- **Job:** carry a servo's final torque from the last pinion to the horn, and turn the position sensor. 5,000 a year. Datum: the servo's base, z up along the output axis (mm).
- **Pinion:** 9 teeth, module 0.3, 20°, shift +0.5, centres 6.3, teeth z 23.05 to 25.25; play about 0.014. A Ø8.97 wheel turns on the same pin at z 22.05 to 23.05.
- **Bearings, slipped on:** 3 x 6 x 2 at z 17.2 to 19.2; 5 x 8 x 2 at z 25.3 to 27.3, with a 0.1 shim, bore 5.05, under it.
- **Sensor:** rotor at z 14.0 to 16.6, hole Ø2.04 with flats 1.5 apart; no play.
- **Horn:** 25-tooth spline, Ø4.9, hub 3 deep starting above z 27.8, M2.5 screw.
- **Stop pin:** grooved, Ø1.5 x 4, radius 3.4, lower end z 20.75.
- **Load:** 0.40 N m and a 40 N side pull at the horn.

Everything sits on one axis, so gear, shaft and spline are one piece. That leaves no joint to work loose between teeth and spline. It is turned from 16MnCr5, broached, hobbed, case-hardened and ground on the journals.

Centres of 6.3 give 42 teeth in all, so the wheel has 33. It is 2 thick, from z 23.15 to 25.15, with the shim above it. Below, the neck is Ø3.4: thick enough to stand on the lower bearing's inner ring, and 0.11 clear of the neighbouring wheel.

The journals are 0.003 under the bearing bores. The spline runs to z 31.3, so 3.15 remains full below its chamfer. A Ø4.3 groove under it lets the broach run out; with the screw hole inside, 0.40 N m makes only 29 MPa there.

The stub's flats are 1.53 apart, 0.03 tight in the sensor. The stop pin's hole is 1.6 deep and leaves 0.4 of the wheel above it.

The part in build123d (millimetres):

```python
"""Output gear."""

from collections import namedtuple
from math import acos, asin, cos, degrees, pi, radians, sin, tan
from build123d import *

DECK_Z = 19.2
EDGE_BREAK = 0.2
LEAD_IN = 0.3
MODULE, PRESSURE_ANGLE, ROOT_R = 0.3, 20, 0.1
CLOSE_MESH = 0.007
Gear = namedtuple("Gear", "teeth shift thinning topping", defaults=[0])
OUTPUT_WHEEL = Gear(33, -0.5, CLOSE_MESH)


def tip_d(gear):
    return MODULE * (gear.teeth + 2 + 2 * gear.shift) - 2 * gear.topping


Bearing = namedtuple("Bearing", "bore outside width")
UPPER_BEARING = Bearing(5, 8, 2)
LOWER_BEARING = Bearing(3, 6, 2)
POT_H = 2.6
STOP_PIN_D = 1.5
STOP_PIN_DEPTH = 1.6
STOP_R = 3.4
MIDDLE_BOSS_Z = 20.2
RELIEF = 0.1
SHOULDER_T = 0.6
LOWER_BEARING_Z = DECK_Z - LOWER_BEARING.width
POT_Z = LOWER_BEARING_Z - SHOULDER_T
END_PLAY = 0.05
WHEEL_GAP = 0.1
PINION_1_L = 1.8
WHEEL_3_FACE = 1
OUTPUT_FACE = 2
PINION_1_Z = MIDDLE_BOSS_Z
PINION_3_Z = PINION_1_Z + PINION_1_L + END_PLAY
SPLINE_TEETH, SPLINE_D, SPLINE_ROOT_D, SPLINE_LAND = 25, 4.9, 4.4, 0.08  # 25T servo spline of the 5 mm class
SPLINE_Z, SPLINE_TOP_Z, SPLINE_CHAMFER = 27.7, 31.3, 0.35
RUN_OUT_D, RUN_OUT_W = 4.3, 0.5  # a groove under the spline, for the broach to run out in
HORN_SCREW_D, HORN_SCREW_PITCH, HORN_THREAD_DEPTH, HORN_DRILL_DEPTH = 2.5, 0.45, 4, 5  # depths
NECK_D, STUB_D, STUB_CHAMFER, POT_FLATS = 3.4, 2, 0.4, 1.5
JOURNAL_PLAY, STUB_GRIP = 0.003, 0.03  # the journals slip into the bearings; the flats are tight in the potentiometer
UPPER_JOURNAL_D, LOWER_JOURNAL_D = UPPER_BEARING.bore - JOURNAL_PLAY, LOWER_BEARING.bore - JOURNAL_PLAY
STUB_FLATS, RUN_OUT_Z = POT_FLATS + STUB_GRIP, SPLINE_Z - RUN_OUT_W
OUTPUT_WHEEL_Z, STUB_Z, STUB_TOP_Z = PINION_3_Z + WHEEL_3_FACE + WHEEL_GAP, POT_Z - POT_H, POT_Z + RELIEF
OUTPUT_WHEEL_TOP_Z = OUTPUT_WHEEL_Z + OUTPUT_FACE


def teeth(gear):
    """Outline of a spur gear, with a tooth on +x: involute flanks, radial below the base circle, and rounded roots."""
    angle = radians(PRESSURE_ANGLE)
    pitch_r, tip_r = MODULE * gear.teeth / 2, tip_d(gear) / 2
    base_r, root_r = pitch_r * cos(angle), pitch_r - (1.25 - gear.shift) * MODULE
    thickness = MODULE * (pi / 2 + 2 * gear.shift * tan(angle)) - gear.thinning
    step, swing = 360 / gear.teeth, asin(ROOT_R / (root_r + ROOT_R))
    foot_r = (root_r + ROOT_R) * cos(swing)

    def flank(r, side):
        roll = acos(min(base_r / r, 1))
        half = thickness / (2 * pitch_r) + tan(angle) - angle - tan(roll) + roll
        return Vector(r * cos(half), side * r * sin(half))

    def root(side):
        return flank(root_r, side).rotate(Axis.Z, side * degrees(swing))

    tooth = [Edge.make_three_point_arc(flank(tip_r, -1), (tip_r, 0), flank(tip_r, 1)),
             Edge.make_three_point_arc(root(1), Vector(root_r, 0).rotate(Axis.Z, step / 2), root(-1).rotate(Axis.Z, step))]
    for side in (-1, 1):
        tooth += [Edge.make_spline([flank(base_r + (tip_r - base_r) * share, side) for share in (0, 0.08, 0.2, 0.45, 0.7, 1)]),
                  Edge.make_line(flank(base_r, side), flank(foot_r, side)),
                  Edge.make_tangent_arc(flank(foot_r, side), -flank(foot_r, side), root(side))]
    return Face(Wire([edge.rotate(Axis.Z, k * step) for k in range(gear.teeth) for edge in tooth]))


def level(z):
    return Plane.XY.offset(z)


def edges_at(part, z):
    return part.edges().filter_by(lambda edge: abs(edge.bounding_box().min.Z - z) + abs(edge.bounding_box().max.Z - z) < 1e-4)


def end_chamfer(z, d, way, size):
    """The ring that breaks the end of a toothed shaft at height z; way is 1 if the shaft runs up from there."""
    corners = [(d / 2 - size, 0, z), (d / 2 + size, 0, z + 2 * way * size), (d / 2 + size, 0, z)]
    return Solid.revolve(Face(Wire.make_polygon(corners)), 360, Axis.Z)


UP = (Align.CENTER, Align.CENTER, Align.MIN)


def serration():
    """The corners of one groove of the spline, about +x: lip, root and lip."""
    half = 180 / SPLINE_TEETH - degrees(SPLINE_LAND / SPLINE_D)
    lip = Vector(SPLINE_D / 2, 0)
    return lip.rotate(Axis.Z, -half), Vector(SPLINE_ROOT_D / 2, 0), lip.rotate(Axis.Z, half)


with BuildPart() as gear:
    with BuildSketch(level(SPLINE_Z)):
        Polygon(*[corner.rotate(Axis.Z, k * 360 / SPLINE_TEETH) for k in range(SPLINE_TEETH) for corner in serration()], align=None)
    extrude(amount=SPLINE_TOP_Z - SPLINE_Z)
    add(end_chamfer(SPLINE_TOP_Z, SPLINE_D, -1, SPLINE_CHAMFER), mode=Mode.SUBTRACT)
    with BuildSketch(level(OUTPUT_WHEEL_Z)):
        add(teeth(OUTPUT_WHEEL))
    extrude(amount=OUTPUT_FACE)
    # From the potentiometer's stub up: lower journal, neck, upper journal and run-out
    for d, z0, z1 in ((STUB_D, STUB_Z, STUB_TOP_Z), (LOWER_JOURNAL_D, LOWER_BEARING_Z, DECK_Z), (NECK_D, DECK_Z, OUTPUT_WHEEL_Z),
                      (UPPER_JOURNAL_D, OUTPUT_WHEEL_TOP_Z, RUN_OUT_Z), (RUN_OUT_D, RUN_OUT_Z, SPLINE_Z)):
        with Locations((0, 0, z0)):
            Cylinder(d / 2, z1 - z0, align=UP)
    with Locations((0, 0, STUB_TOP_Z)):
        Cone(STUB_D / 2, LOWER_JOURNAL_D / 2, LOWER_BEARING_Z - STUB_TOP_Z, align=UP)  # leads the journal into its bearing
    for z, size in ((STUB_Z, STUB_CHAMFER), (RUN_OUT_Z, LEAD_IN)):
        chamfer(edges_at(gear, z).sort_by(SortBy.RADIUS)[-1], size)
    with Locations(level(STUB_Z)), GridLocations(0, STUB_FLATS + STUB_D, 1, 2):
        Box(STUB_D, STUB_D, STUB_TOP_Z - STUB_Z, align=UP, mode=Mode.SUBTRACT)
    with Locations((STOP_R, 0, OUTPUT_WHEEL_Z)):
        Cylinder(STOP_PIN_D / 2, STOP_PIN_DEPTH, align=UP, mode=Mode.SUBTRACT)
    with Locations((0, 0, SPLINE_TOP_Z)):
        CounterSinkHole(HORN_SCREW_D / 2, HORN_SCREW_D / 2 + EDGE_BREAK, HORN_THREAD_DEPTH, 90)
        Hole((HORN_SCREW_D - HORN_SCREW_PITCH) / 2, HORN_DRILL_DEPTH)

result = gear.part
```
